The top run of a rubber-like track belt needs something to slide on and to keep it from wandering sideways. Measure from the front axle: y rearward, z up, x outward from the vehicle's middle, in mm.

The belt is 75 wide, centred on x 174. Its tooth tips run at z 73, its back at z 77.5 and its cleats reach z 84.5. It moves at 0.5 m/s with mud and grit on it.

Your piece sits on a 5 mm aluminium shelf at z 68, which spans y 50 to 390 and x 127 to 207. The shelf has M3 threads at x 146 and 198, y 62, 141, 220, 299 and 378. The wheels, radius 73 at y 0 and 75.5 at y 440, occupy x 144 to 204.

Nothing may stick out beyond x 225. We build 20 vehicles a year with two of these each; one shape should fit both sides.

Belt teeth slide along this piece all day, so it is HDPE, which is slippery, tough in the cold and doesn't soak up water. Milling from plate suits 40 a year.

It is a channel. The 5 mm floor fills the height between shelf and tooth tips. The lips stand 77 mm apart, which gives the belt 1 mm of play on each side. They rise to z 84, so they also cover the belt's edges beside the cleats.

The floor stops at y 36 and 404, short of the wheels. The lips run on to y 13 and 427, since they pass beside the wheels, and slope down toward their ends.

Between the lips, each end of the floor is a ramp that falls 2 mm over the last 10 mm. A tooth that comes in slightly low would knock against an end that was square and level with the tooth tips. The four corners where these ends meet the lips have a radius of 3 mm, since a cutter from above can't leave them sharp. The ramp's slope runs on over them, and they stay 5.5 mm clear of the wheels' sides.

Ten countersunk M3 screws hold it. Their heads lie 2 mm under the running face, so that much plastic can wear away before a tooth meets steel. The shape is symmetrical end to end, and turned round it fits the other side.

CAD program (CadQuery, mm):

```python
"""Upper guide."""

import cadquery as cq

CLEARANCE = {2: 2.4, 2.5: 2.9, 3: 3.4, 4: 4.5, 5: 5.5, 6: 6.6, 8: 9}

WHEELBASE = 440
TOOTH_R = 73
FRAME_H = 68
GUIDE_X, GUIDE_LIP = (130, 218), 5.5
GUIDE_WEAR = 2
GUIDE_SCREWS = [(x, 62 + 79 * k) for x in (146, 198) for k in range(5)]

GUIDE_WAY = (GUIDE_X[0] + GUIDE_LIP, GUIDE_X[1] - GUIDE_LIP)  # between the lips
way_width = GUIDE_WAY[1] - GUIDE_WAY[0]
way_middle = sum(GUIDE_WAY) / 2

tip, ramp, top = 13, 35, 84
run, fall, corner = 10, 2, 3  # of the ramp at each end of the floor; the radius where that end meets the lips

# A channel that backs the belt and holds it sideways
guide = cq.Workplane("XY", origin=(GUIDE_X[0], tip, FRAME_H)).box(
    GUIDE_X[1] - GUIDE_X[0], WHEELBASE - 2 * tip, TOOTH_R - FRAME_H, centered=False
)
for x in (GUIDE_X[0], GUIDE_WAY[1]):
    lip = (
        cq.Workplane("YZ", origin=(x, 0, 0))
        .polyline([
            (tip, FRAME_H),
            (WHEELBASE - tip, FRAME_H),
            (WHEELBASE - tip, TOOTH_R + 2),
            (WHEELBASE - ramp, top),
            (ramp, top),
            (tip, TOOTH_R + 2),
        ])
        .close()
        .extrude(GUIDE_LIP)
    )
    guide = guide.union(lip)

# the screw heads lie under the face by GUIDE_WEAR
guide = (
    guide.copyWorkplane(cq.Workplane("XY", origin=(0, 0, TOOTH_R)))
    .pushPoints(GUIDE_SCREWS)
    .cskHole(CLEARANCE[3], 2.24 * 3 + 2 * GUIDE_WEAR, 90)
)

for end, way in zip((ramp + 1, WHEELBASE - ramp - 1), (1, -1)):
    # the slope runs on past the floor's end, over the rounded corners
    slope = (
        cq.Workplane("YZ", origin=(GUIDE_WAY[0], 0, 0))
        .polyline([
            (end - way * run, TOOTH_R - 2 * fall),
            (end + way * run, TOOTH_R),
            (end - way * run, TOOTH_R),
        ])
        .close()
        .extrude(way_width)
    )
    # room for the wheel
    room = (
        cq.Workplane("XY", origin=(way_middle, end - way * ramp / 2, FRAME_H))
        .rect(way_width, ramp)
        .extrude(TOOTH_R - FRAME_H)
        .edges("|Z")
        .fillet(corner)
    )
    guide = guide.cut(slope).cut(room)

result = guide
```
